Coolant runs down the outside of a robot cart's cabinet and must not get in over the top of its end panels.

- The panel is 2 mm sheet, 330 mm wide. Its top edge stops 2 mm below a horizontal steel band.
- The band's lower edge is 6 mm deep and flat, apart from a 0.3 mm bevel on each side. The panel stands flush with the band's inner face.
- The panel comes off for service and goes back many times, so the seal should stay on the band.
- No screw acts on this joint. The panel is simply held at that height, so closing force must be low.
- Two per cart, 300 a year.

With no screw to squeeze it, the seal has to be soft. Closed-cell foam closes at a light push and doesn't soak up coolant. It is cut from 3 mm self-adhesive sheet, so the knife needs only straight cuts.

In the 2 mm gap the strip is squeezed by a third, which leaves some travel for a panel that sits a little low. It is 330 mm long, like the panel.

The width is 5 mm. It starts at the band's inner face, where the panel's 2 mm edge presses, and stops 1 mm short of the outer face, so that it doesn't catch a passing hand. From the front it still shows, as a 3 mm line below the band. The remaining 3 mm is there for the adhesive: a strip as narrow as the panel's edge would peel off easily.

CAD program (CadQuery, mm):

```python
"""End seal. Under an upper band, on the top edge of a screwed panel.

x = 0 is the band's outer face, with x outward; y = 0 is the panel's middle; z is the height above the floor. Drawn unsqueezed.
"""

import cadquery as cq

FOAM = 3
BAND_THICK = 6
HIGH_BAND = 693
END_PANEL_Y = 165

long = 2 * END_PANEL_Y

result = (
    cq.Workplane("XY", origin=(-BAND_THICK, 0, HIGH_BAND - FOAM))
    .box(BAND_THICK - 1, long, FOAM, centered=(False, True, False))
)
```
